The sliding front door of our lab machine is a sheet frame 2 mm thick with a large window. Below the window only a strip up to 98.5 mm high is left, and the handle sits on it. Design a stiffener for the back of this strip.

Positions: x from mid-width, s up from a line 1.5 mm below the door's lower edge, d behind the door's outer face. The frame's rear face is at d 4. The handle's three M4 screws come from behind at x 0 and ±300, s 39, and must clamp frame and stiffener to the handle.

Room: tongues of the flap below reach s 18; the window pane starts at s 55. A button bracket stands at x -889 and a sensor magnet at x 896. The roof's edge passes at d 44 as the door rises.

A user may pull the handle outward with 60 N at mid-width; the edge should give no more than 5 mm. 150 a year, indoors.

Square tube, 30 x 30 x 2 mm, fits into the 37 mm between tongues and pane and is stiff for its weight, which matters on a door lifted by hand. It is aluminium, sawn to 1,760 mm, drilled and anodised, and is bonded to the frame.

Its second moment is (30⁴ - 26⁴) / 12 = 29,400 mm⁴, less 2,200 for the rounded corners: 27,200 mm⁴. Held only at its ends it gives 60 x 1,760³ / (48 x 69,000 x 27,200) = 3.6 mm. The bare sheet strip has 98.5 x 2³ / 12 = 66 mm⁴, far too little.

The ends at x ±880 clear the button bracket by 9 mm and the magnet by 16 mm. The back lies at d 34, 10 mm ahead of the roof's edge.

At each handle screw the front wall has a 4.5 mm hole and the rear wall a 10 mm one. The head passes through the rear and clamps on the front wall only, so tightening can't crush the tube.

The model, in CadQuery:

```python
"""Door rail. Stiffens the frame's lower edge behind the handle.

x is as in the brief, y is s, and z is -d: it points out of the door's face.
"""

import cadquery as cq

SKIN = 2
DOOR_RAIL = 30
DOOR_RAIL_X = 880
HANDLE_S = (39, -26)
CLEARANCE = {2: 2.4, 2.5: 2.9, 3: 3.4, 4: 4.5, 5: 5.5, 6: 6.6, 8: 9}
ACCESS = {4: 10, 5: 12, 8: 18}  # for a screw that sits inside a tube
HANDLE_HOLES = [(x, 0) for x in (-300, 0, 300)]


def tube(centre, wide, high, length, wall):
    outer = cq.Workplane("XY", origin=centre).box(length, wide, high).edges("|X").fillet(2 * wall)
    inner = (
        cq.Workplane("XY", origin=centre)
        .box(length, wide - 2 * wall, high - 2 * wall)
        .edges("|X")
        .fillet(wall)
    )
    return outer.cut(inner)


centre = (0, HANDLE_S[0], -2 * SKIN - DOOR_RAIL / 2)
screws = cq.Workplane("XY", origin=centre).pushPoints(HANDLE_HOLES)

rail = tube(centre, DOOR_RAIL, DOOR_RAIL, 2 * DOOR_RAIL_X, SKIN)
rail = rail.cut(screws.circle(CLEARANCE[4] / 2).extrude(DOOR_RAIL))
rail = rail.cut(screws.circle(ACCESS[4] / 2).extrude(-DOOR_RAIL))

result = rail
```
